Motors leave the factory with two open cable connectors, which need covers until the machine is wired.

- Each connector ends in a barrel 18.7 mm long from a 26 mm collar to its mouth; the outer 11.5 mm carry an M23 x 1 outside thread.
- The barrel's axis runs 20.5 mm above the motor's body, and the two barrels are 60 mm apart.
- The cover keeps dust, paint and knocks away from the contacts and the thread.
- It goes on and comes off by hand, without tools or turning, and must not drop off in transport.
- It is thrown away or kept for returns, so it should cost next to nothing.
- 10,000 a year.

A push-on cup in LDPE is soft enough to stretch over the thread's crests and spring back, so it needs no thread of its own and no unscrewing core in the mould.

Inside, it tapers from 23.5 mm at the mouth to 22.7 mm near the floor. It starts easily on the 23 mm barrel and ends 0.3 mm tight. The floor lies 17.5 mm deep, so the barrel's end meets it while the cup's edge is still 1.2 mm short of the collar, with the whole thread covered.

The wall is about 1.2 mm at the mouth and thicker toward the floor, where it grips. A rim 28.5 mm across and 3.3 mm long at the closed end gives the fingers something to pull. The mould parts under that rim. The end face is dished by 1 mm, which keeps the floor at 1.5 mm.

CAD program (build123d, mm):

```python
"""Shipping cap. Its mouth is at z = 0; it grips the crests of the M23 thread."""

from math import radians, tan
from build123d import *

INNER_DRAFT = 3
BARREL_D = 23
CAP_D, CAP_L, CAP_RIM_D, CAP_RIM_L, CAP_DISH, CAP_R, CAP_DRAFT = 26.4, 20, 28.5, 3.3, 1, 0.5, 0.8
CAP_FLOOR, CAP_GRIP, CAP_GRIP_L = 1.5, 0.3, 3


def lean(depth, angle=INNER_DRAFT):
    """How far a drafted wall moves over that depth."""
    return abs(depth) * tan(radians(angle))


dish, rim_from = CAP_L - CAP_DISH, CAP_L - CAP_RIM_L
floor, grip, wall, rim = dish - CAP_FLOOR, (BARREL_D - CAP_GRIP) / 2, CAP_D / 2, CAP_RIM_D / 2
with BuildPart() as cap:
    with BuildSketch(Plane.XZ) as section:
        Polygon((grip + lean(floor - CAP_GRIP_L, 2 * CAP_DRAFT), 0), (wall - lean(rim_from, CAP_DRAFT), 0), (wall, rim_from), (rim, rim_from),
                (rim - lean(CAP_RIM_L), CAP_L), (grip + CAP_R, CAP_L), (grip, dish), (0, dish),
                (0, floor), (grip, floor), (grip, floor - CAP_GRIP_L), align=None)
        fillet(section.vertices().filter_by_position(Axis.Y, rim_from, CAP_L).filter_by_position(Axis.X, grip - CAP_R, rim, inclusive=(True, False)), CAP_R)
        fillet(section.vertices().group_by(Axis.Y)[0].sort_by(Axis.X)[-1], CAP_R)
    revolve(axis=Axis.Z)

result = cap.part
```
